The floor of an animatronic dinosaur's mouth holds 22 soft teeth and lies inside a lower lip 9 mm thick. From the lip's front edge (half width / back / up, mm) the edge runs through 60/18/8, 114/70/41, 150/158/97, 194/368/253, 217/473/341, 253/598/391 and 288/718/433, where the floor ends.

Upright tooth roots, 14 mm below that edge, stand on each side at (half width/back) 17/28, 52/47, 84/78, 93/126, 113/164, 128/200, 140/234, 147/273, 156/318, 166/366 and 174/410; the fifth is 26 mm thick, the first and last two 20, the rest 23. From 560 mm back, folding cheeks need all beyond 209 mm half width. Hands and rain reach it. Forty a year.

One slab makes both gum and mouth floor. It follows the lip's curve, 9 mm inside its outline, and stands 5 mm above the edge so that the gum shows. It reaches 26 mm below, which makes it 31 mm thick, measured upright.

Each tooth has a round socket, 0.2 mm wider than its root for glue. All sockets are upright, although the gum climbs by up to 43°. Pins in the mould can therefore form them, and the slab lifts straight off. The slope costs depth: on the uphill side only 2 to 3 mm of foam is left under some sockets, so the glue must hold the teeth, not the floor.

At the back both sides are cut away to 209 mm for the cheeks. Self-skinning foam is soft to a hand, and its closed skin sheds water.

The part in CadQuery (millimetres):

```python
"""Lower gum. x runs across from the middle plane, y back and z up; the lip's front edge lies at (0, -3118, 1347)."""

import cadquery as cq

JAW_NET = [
    [(0, -3118, 1347), (60, -3100, 1355), (114, -3048, 1388), (150, -2960, 1444), (173, -2855, 1515), (194, -2750, 1600), (217, -2645, 1688), (253, -2520, 1738), (288, -2400, 1780), (318, -2280, 1822), (330, -2160, 1848), (324, -2030, 1850)],  # edge of the lip
    [(0, -3112, 1315), (61, -3090, 1318), (115, -3028, 1345), (151, -2932, 1397), (174, -2824, 1468), (196, -2715, 1553), (222, -2616, 1635), (261, -2500, 1682), (294, -2384, 1724), (319, -2268, 1764), (326, -2160, 1790), (316, -2048, 1795)],  # foot of the lip scales
    [(0, -3086, 1278), (52, -3060, 1278), (100, -2995, 1295), (134, -2900, 1342), (154, -2790, 1408), (176, -2680, 1480), (210, -2580, 1552), (256, -2470, 1595), (286, -2360, 1635), (302, -2260, 1665), (302, -2170, 1685), (290, -2080, 1700)],  # side
    [(0, -3054, 1256), (35, -3030, 1253), (65, -2970, 1264), (86, -2872, 1300), (98, -2758, 1362), (112, -2640, 1418), (134, -2535, 1466), (170, -2435, 1505), (200, -2335, 1535), (214, -2255, 1555), (218, -2190, 1568), (212, -2120, 1580)],  # underside
    [(0, -3027, 1245), (0, -3005, 1242), (0, -2958, 1248), (0, -2860, 1282), (0, -2745, 1342), (0, -2628, 1396), (0, -2520, 1434), (0, -2425, 1460), (0, -2335, 1476), (0, -2265, 1484), (0, -2205, 1488), (0, -2150, 1490)]]  # keel
LIP_WALL, GUM_BACK, GUM_PROUD = 9, -2400, 5
LOWER_GUM = 26
TOOTH_SIZES = {"Fang": (26, 98), "Tooth": (23, 84), "Small tooth": (20, 66)}  # root diameter, crown
TOOTH_ROOT = 14
LOWER_TEETH = [(17, -3090, "Small tooth"), (52, -3071, "Tooth"), (84, -3040, "Tooth"), (93, -2992, "Tooth"), (113, -2954, "Fang"), (128, -2918, "Tooth"), (140, -2884, "Tooth"), (147, -2845, "Tooth"), (156, -2800, "Tooth"), (166, -2752, "Small tooth"), (174, -2708, "Small tooth")]
GLUE_GAP = 0.1
WEB_X = 230
WEB_PLEAT = (22, 9)
WEB_WALL = 2
WEB_POCKET = [(-2558, 1900), (-2558, 1700), (-2524, 1606), (-2440, 1650), (-2150, 1810), (-2150, 1900)]  # in the jaw; the pleats fold into it
Z = cq.Vector(0, 0, 1)


def along(rows, s):
    """The row at s, on curves that pass through all rows and never overshoot them."""
    k = min(max(sum(r[0] <= s for r in rows) - 1, 0), len(rows) - 2)
    step = rows[k + 1][0] - rows[k][0]
    t = (s - rows[k][0]) / step

    def slope(j, i):
        rates = [(b[i] - a[i]) / (b[0] - a[0]) for a, b in zip(rows[max(j - 1, 0):j + 1], rows[max(j, 1):j + 2])]
        return 2 * rates[0] * rates[-1] / (rates[0] + rates[-1]) if rates[0] * rates[-1] > 0 else 0

    return [(1 + 2 * t) * (1 - t) ** 2 * a + t * t * (3 - 2 * t) * b + step * t * (1 - t) * ((1 - t) * slope(k, i) - t * slope(k + 1, i)) for i, (a, b) in enumerate(zip(rows[k], rows[k + 1]))]


def side_cut(outline, start, end):
    """A prism across the animal, from its outline (y, z)."""
    return cq.Workplane("YZ", origin=(start, 0, 0)).polyline(outline).close().extrude(end - start)


def on_curve(points, u):
    """The point at u on a smooth curve through points 0, 1, 2 ..."""
    k = min(max(int(u), 0), len(points) - 2)
    b, c, t = points[k], points[k + 1], u - k
    a = points[k - 1] if k else [2 * p - q for p, q in zip(b, c)]
    d = points[k + 2] if k + 2 < len(points) else [2 * q - p for p, q in zip(b, c)]
    return [q + t * (r - p + t * (2 * p - 5 * q + 4 * r - s + t * (3 * (q - r) + s - p))) / 2 for p, q, r, s in zip(a, b, c, d)]


def on_contour(contour, u):
    """The same on a contour of the head, which crosses the middle plane squarely."""
    x, y, z = contour[1]
    return on_curve([(-x, y, z), *contour], u + 1)


def lip_z(net, y):
    return along([p[1:] for p in net[0]], y)[1]


def lip_line(net):
    front = net[0][0][1]
    return [(y, lip_z(net, y)) for y in (front + (GUM_BACK - front) * k / 20 for k in range(21))]


def gum_body(net, low, high, inset=LIP_WALL):
    """A slab that follows the lip, from low to high above its edge, and inset from its outline."""
    lip = [cq.Vector(*on_contour(net[0], u / 3)[:2]) for u in range(-1, 28)]
    plan = [b + Z.cross((c - a).normalized()) * inset for a, b, c in zip(lip, lip[1:], lip[2:])]
    line = lip_line(net)
    band = side_cut([(y, z + low) for y, z in line] + [(y, z + high) for y, z in line[::-1]], -400, 400)
    return (
        cq.Workplane("XY", origin=(0, 0, 1100))
        .polyline([(-p.x, p.y) for p in plan[:0:-1]] + [(p.x, p.y) for p in plan])
        .close()
        .extrude(1000)
        .intersect(band)
    )


def lower_gum_body(top=GUM_PROUD):
    """At the back it ends inside the folding cheeks, here called mouth webs."""
    cheek = web_pocket(32, 100)
    return gum_body(JAW_NET, -LOWER_GUM, top).cut(cheek).cut(cheek.mirror("YZ"))


def web_pocket(width, beyond=0):
    """The web is glued to its outer wall"""
    wall = WEB_X + WEB_PLEAT[1] + WEB_WALL
    return side_cut(WEB_POCKET, wall - width, wall + beyond)


ridge = lower_gum_body()
for side in (1, -1):
    for x, y, kind in LOWER_TEETH:
        root = (
            cq.Workplane("XY", origin=(side * x, y, lip_z(JAW_NET, y) - TOOTH_ROOT))
            .circle(TOOTH_SIZES[kind][0] / 2 + GLUE_GAP)
            .extrude(60)
        )
        ridge = ridge.cut(root)

result = ridge
```
